At the motor end of a ball screw stage, something must cushion the carriage before it meets the bearing housing. Design that stop; 10,000 a year are needed.

- The housing offers a round nose, 19 mm across, coaxial with the screw. In its face is a 13 mm socket with a 14 mm groove, 1.3 to 2.8 below the face.
- A 10.8 mm collar must pass through the stop at assembly, after the stop is in the housing.
- Within 20 mm of the axis, and down to 7 below it, the carriage's face is flat but for two button heads, 5.7 mm across, which stand 0.45 proud at 15 mm to either side of the axis and 3 above it. The stop must not press on them. There is also a 5.6 mm opening over a sunk grease plug, 7 to one side of the axis and 7 above it. Lower down the face lies 2 mm further back.
- The channel's floor is 13 below the axis, its walls 43 apart.
- The push is 1.1 kN with the screw stalled.
- It must fit without tools and withstand grease.

The two screw heads decide the outline. Below them the pad can be broad, so it is 30 mm wide up to 4 mm under the axis. From there its flanks slope in toward a 16 mm top and pass about 0.7 mm clear of the heads. The corners are rounded to 2 mm.

I mould it in urethane, which is tough enough for a 1.1 kN stall and stands grease. The pad is 6 mm thick. Its bore is 11.4 mm, 0.6 mm wider than the collar while the buffer is free. In the socket the spigot is squeezed by 0.2 mm, which closes the bore by about as much, so a bore of 11 mm would leave the collar no clearance. Here about 0.4 mm is left, and so the buffer can be in the housing before the housing goes over the shaft.

A spigot of 13.2 mm is squeezed into the 13 mm socket, and a 14 mm bead drops into the groove, so no fastener is needed. The lower edge lies 12 mm under the axis, 1 mm over the channel's floor, so the pad can't turn round onto the heads.

The model, in OpenSCAD:

```openscad
// Drive buffer, built about the screw's axis: y is up, and z runs from the face of the housing's nose toward the carriage.
//
// AXIS_Z, BLOCK_BOTTOM and DRIVE_BUFFER_KNEE are heights over the rail's underside, which lies 8 below the channel's floor.

$fn = 96;
eps = 0.01;

LEAD_IN = 0.3;
AXIS_Z = 21;
BLOCK_BOTTOM = 9;
// holds a buffer
SPIGOT_D = 13;
SPIGOT_L = 2.5;
SPIGOT_GRIP = 0.2;
BEAD_D = 14;
BEAD_FROM = 1.3;
BUFFER_T = 6;
BUFFER_BORE = 11.4;  // the socket closes the bore by about 0.2, and the 10.8 collar must still pass
DRIVE_BUFFER_W = 30;
DRIVE_BUFFER_TOP_W = 16;
DRIVE_BUFFER_KNEE = 17;
DRIVE_BUFFER_R = 2;

// An outline from the corners of its right half.
function both_sides(half) =
    concat(half, [for (i = [len(half) - 1 : -1 : 0]) [-half[i][0], half[i][1]]]);

// A solid of revolution about z from [diameter, z] corners.
module turned(profile) {
    rotate_extrude()
        polygon([for (p = profile) [p[0] / 2, p[1]]]);
}

// The slopes clear the two button heads on the carriage's face.
module drive_buffer_outline() {
    x = DRIVE_BUFFER_W / 2;
    offset(r = DRIVE_BUFFER_R)
        offset(delta = -DRIVE_BUFFER_R)
            polygon(both_sides([
                [x, BLOCK_BOTTOM],
                [x, DRIVE_BUFFER_KNEE],
                [DRIVE_BUFFER_TOP_W / 2, AXIS_Z + BEAD_D / 2 + 1]
            ]));
}

module buffer_spigot() {
    d = SPIGOT_D + SPIGOT_GRIP;
    turned([
        [0, eps],
        [d, eps],
        [d, -BEAD_FROM],
        [BEAD_D, -BEAD_FROM],
        [BEAD_D, -BEAD_FROM - LEAD_IN],
        [SPIGOT_D - LEAD_IN, -SPIGOT_L],
        [0, -SPIGOT_L]
    ]);
}

difference() {
    union() {
        linear_extrude(BUFFER_T)
            translate([0, -AXIS_Z])
                drive_buffer_outline();
        buffer_spigot();
    }
    translate([0, 0, -SPIGOT_L - eps])
        cylinder(d = BUFFER_BORE, h = SPIGOT_L + BUFFER_T + 2 * eps);
}
```
